Where each of a spraying drone's eight arms leaves the hub, a lip of the plastic canopy lies 2 mm above a flat metal plate, and this part must keep spray mist and hose water out of that gap. Measured from the hub's axis along the arm, the lip's inner edge is a half circle of 50 mm radius centred at 272 mm, and its outer edge one of 43 mm radius centred at 288 mm; both run on outward as straight lines, and the plate's edge lies at 308 to 311 mm. The inner edge is where lip and canopy wall would meet if the corner were sharp; underneath, the bend has a radius of 6.5 mm, and along the straight sides the wall stands at 83° to the plate. An M4 screw at 235 mm pulls the lip down onto a spacer 8 mm across and 2 mm high. The canopy comes off for service, the joint sees sun and pesticide, and 480 are needed a year.

The gap is fixed at 2 mm by the spacer, so the seal only has to be thicker and soft. I take 3 mm closed-cell EPDM foam. Squeezed by a third, it follows a formed canopy that is never quite flat, and it takes up no water.

The outline covers the whole lip. That gives a band 23 mm wide at the inner end, where the screw is, and 7 mm along the straight sides. On those sides the bend takes 6.5 × tan 41.5° = 5.8 mm of the lip, so only 1.2 mm is flat. The foam still touches until the underside has risen 1 mm, √(6.5² − 5.5²) = 3.5 mm further on. So it seals over 4.7 mm there, squeezed by a third next to the arm and less and less toward the wall. An 8 mm hole lets the spacer pass, so the screw tightens on the spacer and cannot crush the foam. It leaves 9 mm of foam on the hub side and 6 mm on the arm side.

The two legs stop at 305 mm, at least 3 mm short of the plate's edge, so no foam hangs out.

The piece is flat with one hole, so it is laser-cut from sheet and needs no die.

CAD program (build123d, mm):

```python
"""Canopy gasket. Under the canopy's lip at each arm; the origin is on the hub's axis, and x runs out along the arm."""

from build123d import *

UPPER_CORNER = 311
GROOVE_FLOOR = (272, 50)
GASKET_SHEET = 3
GASKET_STOP_D = 8
NOTCH_R = 288
NOTCH_W = 86
CANOPY_SCREW_R = 235


def notch_plan():
    with BuildSketch() as plan:
        with Locations((NOTCH_R + 50, 0)):
            SlotCenterToCenter(100, NOTCH_W)
    return plan.sketch


with BuildPart() as gasket:
    with BuildSketch() as plan:
        with Locations((GROOVE_FLOOR[0] + 50, 0)):
            SlotCenterToCenter(100, 2 * GROOVE_FLOOR[1])
        add(notch_plan(), mode=Mode.SUBTRACT)
        Rectangle(2 * (UPPER_CORNER - 6), 200, mode=Mode.INTERSECT)
        with Locations((CANOPY_SCREW_R, 0)):
            Circle(GASKET_STOP_D / 2, mode=Mode.SUBTRACT)
    extrude(amount=GASKET_SHEET)

result = gasket.part
```
